- An M8 screw in the end of a 25 mm drive shaft has to hold the part round the shaft endwise. This piece goes under the screw's head.
- Datum: the shaft's axis. The shaft ends 1 mm inside the face to be held.
- At one end, that face belongs to a sprocket hub, flat from 25 to 43 mm diameter. Bolt heads round it leave a free circle 49 mm across.
- At the other end, it is a gearbox's output sleeve, flat from 25 to 40 mm.
- An 8 mm wide keyway cuts through each face, from the bore out to 15.8 mm from the axis.
- The same piece must fit both ends.
- Endwise load: up to 1,650 N, half the machine's weight. It turns with the shaft at up to 145 rpm.
- Wet grass and mud.
- Two at each of two drives; 1,200 a year.

The piece must bridge the 25 mm bore and press on the ring outside it, never on the shaft. A plain disc 36 mm across does that at both ends. It overlaps the face by 5.5 mm, or 2.2 mm beyond the end of the keyway, stays inside the 40 mm sleeve, and clears the bolt heads by more than 6 mm.

The load on that ring, less the keyway, is 1,650 / 499 mm² = 3.3 MPa. Bending across the bore matters more, so the disc is 4 mm thick, much stiffer than a common M8 washer. The screw still needs a moderate torque, or the disc will dish into the 1 mm gap.

It is laser-cut from S235 with a 9 mm hole. Tumbling takes off the burr, so that it seats flat, and zinc plating protects it where paint would creep under the screw.

The model, in CadQuery:

```python
"""End washer."""

import cadquery as cq

CLEAR = {3: 3.4, 4: 4.5, 5: 5.5, 6: 6.6, 8: 9, 10: 11, 12: 13, 16: 17.5, 20: 20.5}  # clearance holes
END_WASHER = (36, 4)
outside = END_WASHER[0]
bore = CLEAR[8]
length = END_WASHER[1]

result = cq.Workplane("XY").circle(outside / 2).circle(bore / 2).extrude(length)
```
